A friction hinge needs an axle that also takes the clamp of its tightening screw. Measure everything from the seat on the left lug's outer side.

- Lugs with 5.1 mm bores stand from 0 to 3.85 mm and from 22.15 mm outward.
- The arm between them turns on the axle, through washers of 5.05 mm bore.
- The left seat is a round recess of 8.6 mm, with a square pocket 5.4 mm wide and 1.7 mm deep in its floor.
- On the right, a steel washer of 5.1 mm bore, 0.6 mm thick, lies at 23.75 mm. The disc springs on it must never press on the axle.
- An M3 screw enters from the right. Its tip reaches back to 18 mm, and further when it is tightened.
- Tension: 357 N, lasting. The axle must not turn while the screw is driven.
- The left end is visible, in damp rooms.
- Quantity: 200,000 a year.

Cold heading suits a small headed axle at 200,000 a year: two blows form the cap and neck from C10C wire with hardly any waste. Drilling and tapping follow, then nickel plating against damp.

The shank is 4.94 mm, to turn freely in the 5.05 mm washers. It is 23.75 mm long and ends level with the washer's underside, so the springs press on the lug and not on the axle. A square neck, 5.2 mm across and 1.5 mm long, sits in the lug's pocket and stops the axle from turning without a second tool.

The M3 thread is 8 mm deep in a 10 mm hole. The screw engages over 5.75 mm, and 2.25 mm remain for tightening. Round the thread the steel still has about 12 mm², so 357 N give 30 MPa. The cap is 8.4 mm across and 2.3 mm high, with a 0.5 mm rounded edge for the fingers.

CAD program (CadQuery, mm):

```python
"""Sleeve nut. The lower hinge's axle; its cap bears on z = 0."""

from math import radians, tan
import cadquery as cq

LEAD_IN = 0.3
LUG_OUT = 13
AXLE_D, AXLE_PLAY = 5, 0.06
CAP_D, CAP_T, CAP_EDGE = 8.4, 2.3, 0.5
NECK_AF, NECK_L = 5.2, 1.5      # square neck of the sleeve nut
M3 = 3
M3_PITCH = 0.5
AXLE_TAPPED = 8
AXLE_DRILLED = 10
CONE_T = 0.5
CONE_RISE = 0.05
CONE_H = CONE_T + CONE_RISE
ARM_CONES = 3
SEAT_T = 0.6                    # steel washer that keeps a disc spring's rim out of the lug
SEAT_SUNK = SEAT_T + ARM_CONES * CONE_H
AXLE_L = 2 * LUG_OUT - SEAT_SUNK

cap = cq.Workplane("XY").circle(CAP_D / 2).extrude(CAP_T).faces(">Z").edges().fillet(CAP_EDGE)
axle = (
    cq.Workplane("XY")
    .circle((AXLE_D - AXLE_PLAY) / 2)
    .extrude(-AXLE_L)
    .faces("<Z").edges().chamfer(LEAD_IN)
)
neck = cq.Workplane("XY").rect(NECK_AF, NECK_AF).extrude(-NECK_L)

core = (M3 - M3_PITCH) / 2
bore = (
    cq.Workplane("XZ", origin=(0, 0, -AXLE_L))
    .polyline([(0, 0), (M3 / 2, 0), (M3 / 2, AXLE_TAPPED), (core, AXLE_TAPPED), (core, AXLE_DRILLED),
               (0, AXLE_DRILLED + core / tan(radians(59)))])
    .close()
    .revolve(360, (0, 0), (0, 1))
)

nut = cap.union(axle).union(neck).cut(bore)

result = nut
```
